Job: the first compound gear of a servo's reduction, free on a fixed 1.2 mm steel pin. Heights are from the thrust pad it runs on.

A brass pinion drives it: 9 teeth, module 0.2, shift +0.45, tip 2.34 mm, 29,000 rpm, from −0.3 to 1.5 mm. It must turn at about 4,200 rpm. It drives a wheel of 45 teeth, module 0.25, shift +0.28, tip 11.84 mm, from 1.35 to 2.85 mm, at about 1,030 rpm. Both neighbours turn on one axis, 7.2 mm from the pin. All teeth have a 20° pressure angle.

The next gear on the pin begins at 3.25 mm. The pocket round the wheel is 13.2 mm across. At stall the gear passes on 15 mN m. It is greased, reverses constantly, and must be cheap at 200,000 a year.

The speeds fix 62 teeth on the wheel and 11 on the pinion. At module 0.2 the wheel is 12.8 mm across, 0.2 mm clear of its pocket all round.

15 mN m puts 11 N on the pinion's teeth. Greased acetal carries that, runs on steel, and lets one shot make both rings. Both rings and the bore lie in the same mould half, so they run true to each other.

The pinion is shifted by +0.6. That thickens its roots and leaves a 0.6 mm rim round the bore, 1.2 times the tooth depth. The wheel's face is 0.9 mm and the whole gear 3.15 mm, which leaves 0.05 mm of play at each end.

The bore is 1.23 mm, held to ±0.01 mm. It has a lead-in at the pinion end only, so the core pin can draw out. Three shallow wells under the wheel keep the gate marks from standing proud of its face.

CAD program (build123d, mm):

```python
"""First gear. z = 0 is the underside of the wheel, 0.05 mm above the thrust pad; the pinion points up."""

from collections import namedtuple
from math import acos, cos, pi, radians, sin, tan
from build123d import *

EDGE = 0.2  # the lead-in widens the bore by this much in diameter
LEAD_IN = 0.3
Gear = namedtuple("Gear", "module teeth shift tip root foot")  # the last three are diameters; the round root ends at the foot
WHEEL_1 = Gear(0.2, 62, 0.07, 12.8, 11.94, 12.1)
PINION_1 = Gear(0.25, 11, 0.6, 3.48, 2.46, 2.62)
PRESSURE_ANGLE, BACKLASH = 20, 0.02  # the backlash comes off the teeth of each gear
DECK_Z, DECK_T, PAD_H = 14.6, 1, 0.2
DECK_TOP = DECK_Z + DECK_T
WHEEL_1_FACE = 0.9
WHEEL_2_FACE = 1.5
THRUST_GAP = 0.05  # under each compound gear
WHEEL_GAP = 0.4
PAD_Z = DECK_TOP + PAD_H
GEAR_1_Z = PAD_Z + THRUST_GAP
GEAR_2_Z = GEAR_1_Z + WHEEL_1_FACE + WHEEL_GAP
GEAR_3_Z = OUTPUT_Z = GEAR_2_Z + WHEEL_2_FACE + WHEEL_GAP
GEAR_1_H = GEAR_3_Z - THRUST_GAP - GEAR_1_Z
WELL_D = 1.4
WELL_H = 0.2
WELLS = 3
WELL_1_R = 3
PIN_D = 1.2
GEAR_BORE = PIN_D + 0.03  # running fit, moulded on a ground core pin, +-0.01
ON_BASE = (Align.CENTER, Align.CENTER, Align.MIN)


def polar(r, angle):
    return (r * cos(angle), r * sin(angle))


def gear_outline(gear, gap_first=False):
    """Involute teeth with round roots. A tooth points along +x; with gap_first, a gap faces -x instead."""
    module, teeth, shift = gear.module, gear.teeth, gear.shift
    alpha, pitch = radians(PRESSURE_ANGLE), 2 * pi / teeth
    base, root, foot, tip = module * teeth / 2 * cos(alpha), gear.root / 2, gear.foot / 2, gear.tip / 2
    start = max(base, foot)
    at_base = (pi / 2 + 2 * shift * tan(alpha) - BACKLASH / module) / teeth + tan(alpha) - alpha
    flank = [(r, at_base - tan(acos(base / r)) + acos(base / r)) for r in (start, (start + tip) / 2, tip)]
    with BuildSketch(mode=Mode.PRIVATE) as outline:
        with BuildLine():
            for k in range(teeth):
                a = k * pitch + (pi + pitch / 2 if gap_first else 0)
                rising, falling = ([polar(r, a + side * half) for r, half in flank] for side in (-1, 1))
                ThreePointArc(rising)
                Line(rising[-1], falling[-1])
                ThreePointArc(falling)
                if start > foot:
                    Line(rising[0], polar(foot, a - flank[0][1]))
                    Line(falling[0], polar(foot, a + flank[0][1]))
                ThreePointArc(polar(foot, a + flank[0][1]), polar(root, a + pitch / 2), polar(foot, a + pitch - flank[0][1]))
        make_face()
    return outline.sketch


def well_places(r):
    return [polar(r, 2 * pi * k / WELLS) for k in range(WELLS)]


def pin_bore(mouth, end):
    """The running bore of a compound gear. Its one lead-in is at the mouth, where the pin enters, so the core pin draws out."""
    r, throat = GEAR_BORE / 2, mouth + (LEAD_IN if end > mouth else -LEAD_IN)
    with BuildPart(mode=Mode.PRIVATE) as bore:
        with BuildSketch(Plane.XZ):
            Polygon((0, mouth), (r + EDGE / 2, mouth), (r, throat), (r, end), (0, end), align=None)
        revolve(axis=Axis.Z)
    return bore.part


with BuildPart() as gear:
    extrude(gear_outline(WHEEL_1), amount=WHEEL_1_FACE)
    extrude(gear_outline(PINION_1), amount=GEAR_1_H)
    add(pin_bore(GEAR_1_H, 0), mode=Mode.SUBTRACT)
    with Locations(well_places(WELL_1_R)):
        Cone(WELL_D / 2, WELL_D / 2 - WELL_H, WELL_H, align=ON_BASE, mode=Mode.SUBTRACT)

result = gear.part
```
